A folding drone arm butts against a hollow aluminium nose on the frame. This part locks the two by hand and stays on the arm when open. Distances run outward along the arm from the nose's end face.

- The nose has an M36 × 2 outside thread from -9 to 0. Behind it, at -12.5, is a shoulder 42 mm across.
- The arm's flange, 33.4 mm across, lies from 0 to 3.
- Beyond it the arm is 25 mm across, with a guide land of 28.9 mm from 21 to 27. An O-ring of 1.5 mm cord sits at 24, in a groove 26.6 mm across at its floor.
- Thrust bends the joint with up to 12 N m.
- A hand gives 3 N m, with wet gloves.
- It must not shake loose, or seize in grit.
- 600 a year.

The arm must be clamped without play and freed without tools, so the sleeve is a union nut. Its thread pulls an inner lip against the back of the flange. With friction of 0.16, 3 N m gives about 500 N.

It is turned from 6061-T6, with thread and lip in one chucking so that the lip pulls square. Aluminium on aluminium galls, so it is hard anodised.

The thread runs in for 10.5 mm, and a 36.4 mm relief behind it houses the flange. The grip is 40 mm across with a knurl 11 mm long, beside a 42 mm collar that matches the frame's shoulder.

A tail with a 29 mm bore reaches over the land. It squeezes the O-ring from 1.5 to 1.2 mm, whose drag resists loosening. The 500 N keep the flange shut up to about 4 N m: 500 N times half the 16 mm radius of its seat. Above that it lifts from the nose on one side; to keep it shut all round at 12 N m would take 1500 N, three times what a hand gives. But the lip still holds its back: even if all 12 N m pass through the 1.8 mm wall round the flange, they add about 6 MPa there and stretch it by about 0.001 mm over 8 mm. Thread and lip give a few times as much, so at full thrust the joint is less stiff, but has no play. The land would bear on the tail only after 0.05 mm. Even with all 12 N m carried there, the 1.5 mm wall sees about 5 MPa.

CAD program (build123d, mm):

```python
"""Lock sleeve. A knurled union nut: screwed on the hinge's nose, its lip clamps the root's flange with 500 N at 3 N m. An O-ring drags in its tail.
z runs outward from the sleeve's inner end, which lies at -11 from the nose's end face when locked. NOSE_U, SLEEVE_U and TUBE_U count from the arm's hinge."""

from build123d import *

NOSE_D = 36
NOSE_U = 26
FLANGE_T = 3
SLEEVE_U = 15
SLEEVE_L = 39
SLEEVE_BORE = 29
TUBE_U = NOSE_U + FLANGE_T


def outline(points, radius=0, plane=Plane.XY):
    with BuildSketch(plane) as shape:
        with BuildLine():
            Polyline(*points, close=True)
        make_face()
        if radius:
            fillet(shape.vertices(), radius)
    return shape.sketch


def half_section(points):
    return outline(points, plane=Plane.XZ)


SLEEVE_LIP, SLEEVE_THREAD_L, SLEEVE_RELIEF_D, KNURL = TUBE_U - SLEEVE_U, NOSE_U - SLEEVE_U - 0.5, NOSE_D + 0.4, (5, 16)
SLEEVE_OUTSIDE = [(20.5, 0), (21, 0.5), (21, 4), (20, KNURL[0]), (20, KNURL[1]), (16, 24), (16, 34), (16.5, 35), (16.5, SLEEVE_L - 1), (15.5, SLEEVE_L)]
SLEEVE_INSIDE = [(NOSE_D / 2, 0), (NOSE_D / 2, SLEEVE_THREAD_L), (SLEEVE_RELIEF_D / 2, SLEEVE_THREAD_L), (SLEEVE_RELIEF_D / 2, SLEEVE_LIP),
                 (SLEEVE_BORE / 2 + 0.4, SLEEVE_LIP), (SLEEVE_BORE / 2, SLEEVE_LIP + 1.1), (SLEEVE_BORE / 2, SLEEVE_L)]

with BuildPart() as sleeve:
    revolve(half_section(SLEEVE_OUTSIDE + SLEEVE_INSIDE[::-1]), Axis.Z)

result = sleeve.part
```
